We need the roof, sides and back of an eight-port module cage as one part, 200,000 a year. Sizes in mm, from the port mouths and the board's top face.

Inside it is 113.75 wide and 48.45 long, with the roof at 9.45. The floor's flanges stand 0.03 outside the side walls, with windows 2 wide at 10.9, 18.3 and 27.2, from 1.5 to 2.5 up.

Seven 0.25 port walls, 14.25 apart, reach through the roof at 7.8, 25.2, 43.2 (2 wide), 16 and 34.4 (2.3). They also stand 1.14 past the back's inner face, 2 wide, centred 3.75 up, while this part is lowered over them.

Plated board holes, 0.95 to 1.05: right side 11, 21, 31, 39, 44; left 16, 26, 37, 46; back 48.6, 4.3 left of each port's middle. Further holes take plain posts 0.8 wide: both sides 34.8; back 48.6, at each port's middle. No heat is allowed. The modules give off 20 W; air holes stay under 3. A clip hooks under ledges on both sides at 14.25 and 33.7, 6.3 up.

One sheet of 0.25 mm nickel silver, folded in a progressive die, gives all four walls. It conducts at its sheared edges, so it stays bare.

The port walls' rear tabs would block a closed back. The rear wall therefore leaves the die 18° open, which leaves 1.47 mm at the top of those tabs against their 1.14. It then swings shut against a stop tab at each corner, and a tab of each side wall folds behind it.

Seventeen needle-eye pins, 1.2 mm across, are squeezed narrower by the plated holes; they yield, but their spring-back grips the holes, so no solder is needed. On each side three catches, pushed out 0.3 mm, have a 45° ramp below for the flange to ride over and a square upper end that locks 0.12 mm under the window's edge.

The clip gets two hoods a side, 0.45 mm proud and open underneath. Twelve vents of 1.3 mm over each port let the heat out and stay well under 3 mm.

CAD program (FreeCAD, mm):

```python
"""Cover. Roof, side walls and rear wall; it leaves the die with the rear wall ajar and the wrap tabs straight.

x runs back from the port mouths, y to the left, z up from the pin tips; the board's top face is at z = SEAT.
"""

import FreeCAD as App
import Part
from FreeCAD import Vector
from math import copysign, cos, pi, radians, sin, sqrt

PORTS, PITCH, PORT_H, LENGTH = 8, 14.25, 8.95, 48.7
T, BEND_R, CORNER_R = 0.25, 0.2, 0.12  # body sheet, its inside radius, and the corners of its punches
OUT_R = BEND_R + T
FORM_R = 0.05  # at the roots of lances
GAP = 0.03  # between sheets that lap
HALF = (PORTS * PITCH + T) / 2
PORT_Y = [(i - (PORTS - 1) / 2) * PITCH for i in range(PORTS)]
DIVIDER_Y = [y + PITCH / 2 for y in PORT_Y[:-1]]
SEAT = 2.05
UNDER = SEAT + T
FLOOR = UNDER + T
ROOF = FLOOR + PORT_H
TOP = ROOF + T
BACK = LENGTH - T  # inner face of the rear wall
PIN_W, PIN_R, PIN_NECK, PIN_TIP, SHOULDER_W, SHOULDER_H = 1.35, 1, 0.75, 0.3, 2, 1  # a lozenge, its flanks rounded to 1.2 across
EYE_Z, EYE_L, EYE_W = 1.3, 1.6, 0.5  # the eye runs on past both places where the pin is as wide as its hole
POST_W, POST_BARB, POST_Z, POST_SLANT, POST_X = 0.8, 0.1, 0.6, 0.5, 34.8
ROW_A = [11, 21, 31, 39, 44]  # pins of the right wall
ROW_B = [16, 26, 37, 46]  # pins of the left wall
REAR_PIN_Y = 4.3  # from the middle of each port
VENT_D = 1.3
ROOF_VENT_X, ROOF_VENT_Y = [11.6 + 4.5 * i for i in range(8)], 4
SIDE_VENT_X, SIDE_VENT_Z = [11.4 + 6.7 * i for i in range(4)], 9.5
TAB_W = 2
TAB_R = 0.4
TAB_RISE = T + T / 2  # through one sheet, to the middle of the fold
SLOT_W, SLOT_PLAY = 0.4, 0.4
KEY_W, KEY_PLAY = 2.3, 0.2  # in their round-ended slots the keys set floor and cover to each other along the port
ROOF_TAB_X, ROOF_KEY_X = [7.8, 25.2, 43.2], [16, 34.4]
REAR_TAB_Z, REAR_SLOT_PLAY = 5.8, 0.8  # the rear wall swings shut over these tabs
RELIEF = 1.2
STOP_Z, STOP_REACH, STOP_SLIT_X = (9.15, 11), 0.9, 46.3
STOP_RISE = RELIEF - TAB_RISE - GAP
WRAP_REACH, REAR_GAP = 2, 0.15  # the rear wall passes between the wrap tabs
AJAR = 18  # degrees that the rear wall stands open until the dividers are in
CATCH_X, CATCH_W, CATCH_L, CATCH_H = [10.9, 18.3, 27.2], 1.6, 0.9, 0.3
CATCH_Z = 3.65
STEP_LOSS = sqrt(2) - 1  # the length that a step at 45 degrees takes up, for each mm of its height
HOOD_X, HOOD_Z = [14.25, 33.7], 9.8  # a light-pipe clip rides down over the ramp and hooks under the open lower edge
HOOD_W, HOOD_L, HOOD_H = 1.8, 1.6, 0.45  # lanced, so sheared at its sides too
LUG_Y, LUG_Z, LUG_W, LUG_L, LUG_RISE = 2, 10.4, 1, 1.3, 17
PAD_W, PAD_L, PAD_RISE = 1.1, 2.6, 3  # a ramp that steers the module and gives to a wide one; free at its rear end
SIDE_PAD_X, SIDE_PAD_Z = 40.6, 5.2
FLANGE_X = 7.5
FLANGE_RELIEF = 0.5
NOSE_L = FLANGE_X - FLANGE_RELIEF  # here the side walls stand on the floor
WALL_FOOT = 2.9  # along the flanges they clear the bend
X, Y, Z = Vector(1, 0, 0), Vector(0, 1, 0), Vector(0, 0, 1)


def frame(origin, along, out):
    """The place of a strip that runs along one way and bends toward another."""
    return App.Placement(origin, App.Rotation(along, out, along.cross(out), "XYZ"))


def placed(part, place):
    part = part.copy()
    part.Placement = place * part.Placement
    return part


def copies(part, places):
    """The part at each place."""
    return [placed(part, place) for place in places]


def spread(part, points):
    """The part at each (x, y) point of a flat sheet."""
    return [part.translated(Vector(x, y, 0)) for x, y in points]


def round_edges(part, radius, middles):
    """Rounds the straight edges that have these midpoints."""
    edges = [edge for edge in part.Edges
             if any(edge.CenterOfMass.distanceToPoint(middle) < 1e-5 for middle in middles)]
    return part.makeFillet(radius, edges)


def flat_sheet(outline):
    """Flat sheet with an outline of (x, y) points, its thickness centred on z."""
    points = [Vector(x, y, -T / 2) for x, y in outline]
    return Part.Face(Part.makePolygon([*points, points[0]])).extrude(Z * T)


def vent_punch():
    return Part.makeCylinder(VENT_D / 2, 2 * T, Vector(0, 0, -T))


def slot_punch(length, width):
    """A punch for a round-ended slot along x."""
    x, r = (length - width) / 2, width / 2
    a, b, c, d = Vector(-x, -r, -T), Vector(x, -r, -T), Vector(x, r, -T), Vector(-x, r, -T)
    outline = Part.Wire([
        Part.LineSegment(a, b).toShape(),
        Part.Arc(b, Vector(x + r, 0, -T), c).toShape(),
        Part.LineSegment(c, d).toShape(),
        Part.Arc(d, Vector(-x - r, 0, -T), a).toShape(),
    ])
    return Part.Face(outline).extrude(Z * 2 * T)


def bent_strip(midline, width, radius, thickness=T):
    """Sheet bent along a midline of (along, out) points, its width centred on z."""
    points = [Vector(x, y, -width / 2) for x, y in midline]
    normals = [Z.cross((b - a).normalize()) for a, b in zip(points, points[1:])]

    def face(offset):
        """One face of the sheet: its start, three points on each bend, and its end."""
        line = [points[0] + normals[0] * offset]
        for corner, a, b in zip(points[1:-1], normals, normals[1:]):
            turn = copysign(radius + thickness / 2, a.cross(b).z)
            centre = corner + (a + b) * (turn / (1 + a.dot(b)))
            line += [centre + n * (offset - turn) for n in (a, (a + b).normalize(), b)]
        return line + [points[-1] + normals[-1] * offset]

    there, back = face(-thickness / 2), face(thickness / 2)[::-1]
    edges, last = [], back[-1]
    for start, *bends, end in (there, back):
        edges.append(Part.LineSegment(last, start).toShape())
        last = start
        for a, middle, b in zip(bends[::3], bends[1::3], bends[2::3]):
            edges += [Part.LineSegment(last, a).toShape(), Part.Arc(a, middle, b).toShape()]
            last = b
        edges.append(Part.LineSegment(last, end).toShape())
        last = end
    return Part.Face(Part.Wire(edges)).extrude(Z * width)


def bend(width, radius, angle=90):
    """A bend of the body sheet about its axis."""
    near, far, z = -radius, -radius - T, width / 2
    section = Part.makePolygon([Vector(0, far, -z), Vector(0, near, -z), Vector(0, near, z), Vector(0, far, z), Vector(0, far, -z)])
    return Part.Face(section).revolve(Vector(0, 0, 0), Z, angle)


def tab_length(rise, reach):
    return rise + reach - (2 - pi / 2) * (BEND_R + T / 2)


def tab(width, rise, reach, folded=True):
    """A tab that stands out by rise and is folded over by reach, or is still straight."""
    if folded:
        lug = bent_strip([(0, 0), (rise, 0), (rise, reach)], width, BEND_R)
        return round_edges(lug, TAB_R, [Vector(rise, reach, z) for z in (-width / 2, width / 2)])
    length = tab_length(rise, reach)
    lug = Part.makeBox(length, T, width, Vector(0, -T / 2, -width / 2))
    return round_edges(lug, TAB_R, [Vector(length, 0, z) for z in (-width / 2, width / 2)])


def push_out(wall, places, width, length, path):
    """Shears a strip of the sheet at each place, and pushes it out from its root along a path."""
    strip = bent_strip([(-T, 0), (0, 0), *path], width, FORM_R)
    window = Part.makeBox(length, T, width, Vector(0, -T / 2, -width / 2))
    return wall.cut(copies(window, places)).fuse(copies(strip, places))


def lances(wall, places, width, length, rise):
    return push_out(wall, places, width, length, [(length * cos(radians(rise)), length * sin(radians(rise)))])


def stepped_lances(wall, places, width, length, height):
    """Lances that step out at 45 degrees and run on flat, to a square end."""
    return push_out(wall, places, width, length, [(height, height), (length - STEP_LOSS * height, height)])


def needle_pin(eye_steps=1):
    """A pin and its shoulder, the eye punched through in one or more steps."""
    side = [(PIN_TIP / 2, 0), (PIN_W / 2, EYE_Z), (PIN_NECK / 2, SEAT),
            (SHOULDER_W / 2, SEAT), (SHOULDER_W / 2, SEAT + SHOULDER_H)]
    pin = flat_sheet([*side, *[(-x, z) for x, z in reversed(side)]])
    pin = round_edges(pin, PIN_R, [Vector(x, EYE_Z, 0) for x in (-PIN_W / 2, PIN_W / 2)])
    pin = round_edges(pin, CORNER_R, [Vector(x, z, 0) for x in (-SHOULDER_W / 2, SHOULDER_W / 2)
                                      for z in (SEAT, SEAT + SHOULDER_H)])
    depth = T / eye_steps
    ellipse = Part.Ellipse(Vector(0, EYE_Z + EYE_L / 2, -T / 2), Vector(-EYE_W / 2, EYE_Z, -T / 2), Vector(0, EYE_Z, -T / 2))
    eye = Part.Face(Part.Wire([ellipse.toShape()])).extrude(Z * depth)
    return pin.cut([eye.translated(Z * (i * depth)) for i in range(eye_steps)])


def post(point, tip=POST_Z):
    """A plain post whose chisel point lies toward +1 or -1, with a barb on the other side."""
    w, heel = POST_W / 2, tip + POST_SLANT
    outline = [(w, tip), (w, WALL_FOOT), (POST_BARB - w, WALL_FOOT), (POST_BARB - w, heel + T + POST_BARB), (-w, heel + T), (-w, heel)]
    outline = [(point * x, z) for x, z in outline[::point]]
    return round_edges(flat_sheet(outline), CORNER_R, [Vector(point * w, tip, 0), Vector(-point * w, heel, 0)])


def roof_sheet():
    side = [(0, HALF - OUT_R), (LENGTH - RELIEF, HALF - OUT_R), (LENGTH - RELIEF, HALF - RELIEF), (LENGTH - OUT_R, HALF - RELIEF)]
    sheet = flat_sheet([*side, *[(x, -y) for x, y in reversed(side)]])
    vents = spread(vent_punch(),
                   [(x, y) for x in ROOF_VENT_X[::2] for y in PORT_Y]
                   + [(x, y + dy) for x in ROOF_VENT_X[1::2] for y in PORT_Y for dy in (-ROOF_VENT_Y, ROOF_VENT_Y)])
    tab_slots = spread(slot_punch(TAB_W + SLOT_PLAY, SLOT_W), [(x, y) for x in ROOF_TAB_X for y in DIVIDER_Y])
    key_slots = spread(slot_punch(KEY_W + KEY_PLAY, SLOT_W), [(x, y) for x in ROOF_KEY_X for y in DIVIDER_Y])
    return sheet.cut(vents + tab_slots + key_slots).translated(Vector(0, 0, ROOF + T / 2))


def side_sheet(row, y):
    """A side wall, up to the roots of its rear tabs."""
    step, root = POST_X - POST_W / 2, LENGTH - RELIEF
    wall = flat_sheet([(0, FLOOR), (NOSE_L, FLOOR), (NOSE_L, WALL_FOOT), (step, WALL_FOOT), (step, FLOOR), (BACK, FLOOR),
                       (BACK, STOP_Z[0] - T), (STOP_SLIT_X, STOP_Z[0] - T), (STOP_SLIT_X, STOP_Z[0]), (root, STOP_Z[0]),
                       (root, TOP - OUT_R), (0, TOP - OUT_R)])
    wall = wall.cut(spread(vent_punch(), [(x, SIDE_VENT_Z) for x in SIDE_VENT_X]))
    pins = spread(needle_pin(2), [(x, 0) for x in row])
    plain = spread(post(-1), [(POST_X, 0)])
    return placed(wall.fuse(pins + plain), frame(Vector(0, y, 0), X, Z))


def side_wall(side, row, closed):
    out, y = Y * side, side * (HALF - T / 2)
    wall = side_sheet(row, y)
    wall = wall.fuse([
        placed(bend(LENGTH - RELIEF, BEND_R),
               frame(Vector((LENGTH - RELIEF) / 2, side * (HALF - OUT_R), TOP - OUT_R), out, -Z)),
        placed(tab(STOP_Z[1] - STOP_Z[0], STOP_RISE, STOP_REACH),
               frame(Vector(LENGTH - RELIEF, y, sum(STOP_Z) / 2), X, -out)),
        placed(tab(TAB_W, TAB_RISE + GAP, WRAP_REACH, closed),
               frame(Vector(BACK, y, REAR_TAB_Z), X, -out)),
    ])
    wall = stepped_lances(wall, [frame(Vector(x, y, CATCH_Z), Z, out) for x in CATCH_X], CATCH_W, CATCH_L, CATCH_H)
    wall = stepped_lances(wall, [frame(Vector(x, y, HOOD_Z), -Z, out) for x in HOOD_X], HOOD_W, HOOD_L, HOOD_H)
    return lances(wall, [frame(Vector(SIDE_PAD_X, y, SIDE_PAD_Z), X, -out)], PAD_W, PAD_L, PAD_RISE)


def rear_wall():
    edge = HALF - T - REAR_GAP
    side = [(edge, FLOOR), (edge, STOP_Z[1]), (HALF - RELIEF, STOP_Z[1]), (HALF - RELIEF, TOP - OUT_R)]
    wall = flat_sheet([*side, *[(-y, z) for y, z in reversed(side)]])
    slot = slot_punch(TAB_W + REAR_SLOT_PLAY, SLOT_W).rotated(Vector(0, 0, 0), Z, 90)
    wall = wall.cut(spread(slot, [(y, REAR_TAB_Z) for y in DIVIDER_Y]))
    pins = spread(needle_pin(), [(y + REAR_PIN_Y, 0) for y in PORT_Y])
    posts = spread(post(-1), [(y, 0) for y in PORT_Y])
    wall = placed(wall.fuse(pins + posts), frame(Vector(BACK + T / 2, 0, 0), Y, Z))
    return lances(wall, [frame(Vector(BACK + T / 2, y + dy, LUG_Z), -Z, X) for y in DIVIDER_Y for dy in (-LUG_Y, LUG_Y)], LUG_W, LUG_L, LUG_RISE)


closed = True

ajar = 0 if closed else AJAR
hinge = Vector(LENGTH - OUT_R, 0, TOP - OUT_R)
cover = roof_sheet().fuse([
    placed(bend(2 * (HALF - RELIEF), BEND_R, 90 - ajar), frame(hinge, X, -Z)),
    rear_wall().rotated(hinge, -Y, ajar),
    side_wall(-1, ROW_A, closed),
    side_wall(1, ROW_B, closed),
]).removeSplitter()

result = cover
Part.show(result)
```
